- Holds the round window in the front of an underwater camera housing.
- Datum: the middle of the housing's front face, which is 50 × 48.
- The window is 28 across and lies flush with the face, on a hard seat. A rubber ring behind it pushes outward with roughly 140 N.
- M3 threads in the face at (±17, ±16).
- The lens is 5 across and its front lies 5.2 behind the face. A cone of 80° must stay clear.
- Chlorinated fresh water, 10 m deep; depth pressure pushes the window inward.
- 12 a year, and the window may need changing in the field.

Because the window is already flush, the frame can be a flat plate with one hole: 3 mm 6061, laser-cut and black anodised.

The hole is a compromise between grip and view. At the frame's outer face, 8.2 mm ahead of the lens, the 80° cone is 5 + 2 × 8.2 × tan 40° = 18.8 mm wide. A 22 mm hole clears it and still overlaps the glass by 3 mm all round.

The frame has only to beat the rubber ring, about 35 N for each of four screws, since water pressure helps. Countersunk heads leave the front smooth. The outline is 44 × 42 mm with 5 mm corners, 3 mm inside the housing's edges. Four screws free the window for a change.

CAD program (CadQuery, mm):

```python
"""Window frame."""

import cadquery as cq

CLEARANCE = {3: 3.4, 4: 4.5, 5: 5.5, 6: 6.6, 8: 9}
SHEET = 3
FRAME_SCREW = (17, 16)
FRAME_SIZE = (44, 42)
FRAME_HOLE = 22


def sunk(m):
    """For a countersunk screw ISO 10642."""
    return CLEARANCE[m], round(2.24 * m + 0.1, 1), 90


def corners(x, y):
    return [(i * x, j * y) for i in (-1, 1) for j in (-1, 1)]


frame = (
    cq.Workplane("XY")
    .box(*FRAME_SIZE, SHEET, centered=(True, True, False))
    .edges("|Z")
    .fillet(5)
    .faces(">Z")
    .workplane(origin=(0, 0, SHEET))
    .hole(FRAME_HOLE)
    .pushPoints(corners(*FRAME_SCREW))
    .cskHole(*sunk(3))
)

result = frame
```
